At the gazebo's eave, between two rafters, something must hold the lower edge of the roof panels. The end tabs that bolt to the rafters leave 552 mm between their faces.

The roof slopes at 25°. The panels lie on the rafters' tops, and this part must carry them at the same level. The rafters are 20 mm deep. A thin gutter sheet is welded on from below, level with the rafters' undersides, and the gutter lies on the downhill side. One M6 bolt holds the panel from above, midway between the rafters, and is tightened from above only.

Snow puts about 80 N on it, evenly spread. Wind pulls on the bolt. Water will find its way inside anything hollow here, and it has to get out into the gutter. Four in each kit, so 8,000 a year.

Panels on top and gutter sheet below fix the depth at 20 mm, the same as the rafters. A stock square tube, 20 × 20 × 1.5 mm in mild steel, gives both faces and closes the edge. It is sawn square to 552 mm.

Strength is no issue: 80 N over 552 mm gives 5.5 N·m, under 20 MPa even with the bolt hole in the middle.

The bolt is tightened from above and nobody can reach a nut, so the tube carries a rivet nut. Its 9.2 mm hole is in the top, 276 mm from either end. The nut is 12 mm long and fits in the 17 mm hollow.

On a 25° slope, water collects in the lower downhill corner. A 4 mm weep hole goes through the downhill wall, its centre 3.6 mm above the bottom, and opens over the gutter. Its lower edge is 0.1 mm above the inside floor. The inside corner is rounded, and on this slope its lowest line is 0.14 mm above the floor, so the tube empties. At 5.5 mm the hole would be just clear of the rounded outside corner, but its edge would be 2 mm above the floor, and about 2 ml would stay along the corner and could rust the steel from within. At 3.6 mm it cuts 1.4 mm into the outside corner, though the drill's tip still starts on the flat. The gutter sheet's welds must stay clear of the hole.

Both holes are drilled in a jig. The tube is powder-coated after its tabs and gutter sheet are welded on.

The model, in OpenSCAD:

```openscad
// Eave rail middle.

$fn = 96;

RAFTER_PITCH = 600;
RIB_PITCH = 300;
RAFTER_TUBE = [40, 20, 1.5];
RAIL_TUBE = [20, 20, 1.5];
WEEP_INSET = 3.6; // the hole's lower edge is just below the lowest line of the rounded inside corner, so the tube empties
TAB_T = 4;
VENT = 4;
RIVET_NUT = [9.2, 12]; // the hole is 9.06 once coated, and the nut's 8.9 shank swells to fill it
RAFTER_HALF = RAFTER_TUBE[0] / 2;
eps = 0.01;

// Between two rafters.
function purlin_length() = RAFTER_PITCH - 2 * (RAFTER_HALF + TAB_T);

// One in the middle of each bay of the ribbed panels.
function eave_bolts() =
    [for (i = [1 : floor(purlin_length() / RIB_PITCH)]) i * RIB_PITCH - RAFTER_HALF - TAB_T];

module rounded_rect(w, h, r) {
    offset(r = r) offset(delta = -r) square([w, h], center = true);
}

module tube(size, length) {
    w = size[0];
    h = size[1];
    wall = size[2];
    rotate([90, 0, 90])
        linear_extrude(length)
            difference() {
                rounded_rect(w, h, 2 * wall);
                rounded_rect(w - 2 * wall, h - 2 * wall, wall);
            }
}

w = RAIL_TUBE[0];
h = RAIL_TUBE[1];
wall = RAIL_TUBE[2];

difference() {
    tube(RAIL_TUBE, purlin_length());

    for (x = eave_bolts()) {
        translate([x, 0, h / 2 - 2 * wall])
            cylinder(d = RIVET_NUT[0], h = 2 * wall + eps);

        // weep hole through the downhill wall (-Y), over the gutter
        translate([x, -w / 2 - eps, WEEP_INSET - h / 2])
            rotate([-90, 0, 0])
                cylinder(d = VENT, h = 2 * wall + eps);
    }
}
```
